Loose mat for the floor of a robot's serving tray, so that plates and wet glasses stay put while it drives.

1. The tray's floor is a circle of 219.9 mm radius, cut off straight 185.9 mm ahead of its centre. The two corners have a radius of 26 mm, and a 1 mm fillet runs round the foot of the wall.
2. It covers six flush screw heads.
3. Staff lift it out daily by hand for washing in a dishwasher, and drop it back without fitting or gluing.
4. It must not lift plates noticeably toward the top of the tray's 21.5 mm wall.
5. It touches hot plates.
6. 4,000 a year.

Silicone grips china and wet glass, and stands both hot plates and a dishwasher. A sheet of 1 mm is heavy enough to lie flat by itself and takes almost nothing off the rim.

The outline follows the tray's floor at a radius of 218.5 mm, with the straight edge 184.5 mm ahead of centre and corners of 24.5 mm. That leaves about 1.4 mm to the wall. Laid in the middle, it clears the 1 mm fillet by about 0.4 mm. Dropped in off centre, its edge rides up the fillet on one side, and from 1.4 mm off it leans up the wall, where a glass can stand askew until someone pushes the mat flat. So it doesn't yet simply drop back: MAT_INSET must grow from 5.5 to 8. That leaves 3.9 mm to the wall and 2.9 mm to the fillet, enough to lay it by eye, and the mat still covers all six screw heads. A fingernail can get under it.

A flat shape without holes is cut in one stroke by a steel-rule die. It is the same either way up, so staff can't put it in wrong.

CAD program (CadQuery, mm):

```python
"""Tray mat."""

import math

import cadquery as cq

TRAY_R = 224
TRAY_FRONT = -190
MAT_T = 1
MAT_INSET = 5.5


def tray_plan(inset):
    """Round, with a straight front toward -y."""
    r = TRAY_R - inset
    front = TRAY_FRONT + inset
    half = math.sqrt(r**2 - front**2)
    return (
        cq.Workplane("XY")
        .moveTo(-half, front)
        .lineTo(half, front)
        .threePointArc((0, r), (-half, front))
        .close()
    )


mat = tray_plan(MAT_INSET).extrude(MAT_T).edges("|Z").fillet(30 - MAT_INSET)

result = mat
```
